- The right flipper of a swimming toy whale. It does not move, and should sweep back and down like a real one.
- All sizes in mm: x from the whale's nose, y from its midline, z from its keel.
- It passes through an oval opening in the hull, x 51.1 to 67.9 and 5.0 high, centred on z 14.
- Behind the opening is a pocket, x 49.7 to 69.3 and z 9.4 to 17.5, whose outer face lies at y 15.4. The hull splits at z 14, and the fin is laid in from above before the upper half closes.
- A child may push up with 11 N at y 43, x 75.
- The tip must stay within y 50.
- Used wet, in fresh water. 100,000 a year.

A push at the tip bends the fin hardest near the hull, so the thickness falls from 4.8 mm at the root to 1.0 mm at the tip's edge. The worst section is at y 22, where the fin is 11.7 mm wide and 3.6 mm thick: 11 N x 21 mm = 231 N mm over about 18 mm³ is 13 MPa, and the twist from the swept tip brings it to about 15. ABS yields near 40 MPa.

The root ends in a flange 19.4 x 7.7 x 1.1 mm. It is larger than the opening all round, so the fin cannot be pulled out through the hull, and it leaves 0.1 mm for cement at its outer face. The flange is drafted both ways from z 14, because the two halves of the hull close on it from above and below.

I injection mould it in a plain two-plate mould parted round the edge. The gate sits on the flange, where its mark is hidden. The tip reaches y 45.

CAD program (CadQuery, mm):

```python
"""Right fin."""

import math
import cadquery as cq

CORE_DRAFT = 0.6  # degrees, on the flange
SEAM_Z = 14
FIN = [(17, 51.2, 67.8, SEAM_Z, 4.8), (18, 52.9, 66.3, 13.8, 4.2), (19.5, 54.3, 65.9, 13.3, 3.9), (22, 55.6, 67.3, 12.3, 3.6), (25.5, 56.5, 70.4, 11, 3.1), (31, 59, 71.8, 9, 2.7),
       (36, 62.8, 73.9, 7.6, 2.4), (40, 67.2, 76.7, 6.7, 2.1), (43, 72.4, 79.2, 6.1, 1.9), (44.5, 75.8, 79.6, 5.9, 1.6), (45, 77.6, 79.2, 5.9, 1.0)]
BLADE_FULLNESS = 2.8
FIN_FLANGE_Y, FIN_FLANGE_T, FIN_FLANGE_LAP, FIN_FLANGE_ZS = 15.3, 1.1, 1.4, (9.6, 17.3)  # cemented in the hull's lower half, and backed by the upper half


def row_on(rows, share):
    """The row that lies that share of the way along curves which pass through the given rows and never overshoot them."""
    steps = [math.hypot(b[0] - a[0], max(abs(v - u) for u, v in zip(a[1:4], b[1:4]))) for a, b in zip(rows, rows[1:])]
    rates = [[(v - u) / h for u, v in zip(a, b)] for a, b, h in zip(rows, rows[1:], steps)]
    slopes = [rates[0], *([2 * p * q / (p + q) if p * q > 0 else 0 for p, q in zip(a, b)] for a, b in zip(rates, rates[1:])), rates[-1]]
    ends = [sum(steps[:i]) for i in range(len(steps) + 1)]
    k = max(i for i in range(len(steps)) if ends[i] <= share * ends[-1])
    h = steps[k]
    t = (share * ends[-1] - ends[k]) / h
    return tuple((1 + 2 * t) * (1 - t) ** 2 * a + t * (1 - t) ** 2 * h * p + t * t * (3 - 2 * t) * b + t * t * (t - 1) * h * q for a, b, p, q in zip(rows[k], rows[k + 1], slopes[k], slopes[k + 1]))


def even(rows, count):
    return [row_on(rows, k / (count - 1)) for k in range(count)]


def skin_point(row, angle):
    """The point of a row's outline, from -90 degrees at the keel to 90 at the crown."""
    y, front, back, z, thickness = row
    c, s = math.cos(math.radians(angle)), math.sin(math.radians(angle))
    r = (abs(c) ** BLADE_FULLNESS + abs(s) ** BLADE_FULLNESS) ** (-1 / BLADE_FULLNESS)
    return cq.Vector((front + back) / 2 - (back - front) / 2 * r * c, y, z + thickness / 2 * r * s)


def blade_section(row, points=20):
    y, front, back, *_ = row
    fine = [skin_point(row, k / 2 - 90) for k in range(361)]
    run = [0]
    for a, b in zip(fine, fine[1:]):
        run.append(run[-1] + (b - a).Length)
    side = []
    for k in range(1, points):
        s = run[-1] * k / points
        i = max(j for j, length in enumerate(run) if length <= s)
        side.append(fine[i] + (fine[i + 1] - fine[i]) * ((s - run[i]) / (run[i + 1] - run[i])))
    loop = [fine[0], *side, fine[-1], *(cq.Vector(front + back - p.x, y, p.z) for p in reversed(side))]
    return cq.Wire.assembleEdges([cq.Edge.makeSpline(loop, periodic=True, parameters=list(range(len(loop) + 1)))])


def blade(rows, count):
    """A fin or fluke that reaches out along +Y."""
    return cq.Workplane(obj=cq.Solid.makeLoft([blade_section(row) for row in even(rows, count)]))


def fin_flange():
    """The plate at the right fin's root, drafted both ways from the seam."""
    _, front, back, *_ = FIN[0]
    plan = cq.Workplane("XY", origin=((front + back) / 2, FIN_FLANGE_Y - FIN_FLANGE_T / 2, SEAM_Z))
    size = (back - front + 2 * FIN_FLANGE_LAP, FIN_FLANGE_T)
    upper = plan.rect(*size).extrude(FIN_FLANGE_ZS[1] - SEAM_Z, taper=CORE_DRAFT)
    lower = plan.rect(*size).extrude(FIN_FLANGE_ZS[0] - SEAM_Z, taper=CORE_DRAFT)
    return upper.union(lower)


fin = blade(FIN, 30)
root = cq.Solid.extrudeLinear(fin.faces("<Y").val(), cq.Vector(0, FIN_FLANGE_Y - FIN_FLANGE_T / 2 - FIN[0][0], 0))

result = fin.union(cq.Workplane(obj=root)).union(fin_flange())
```
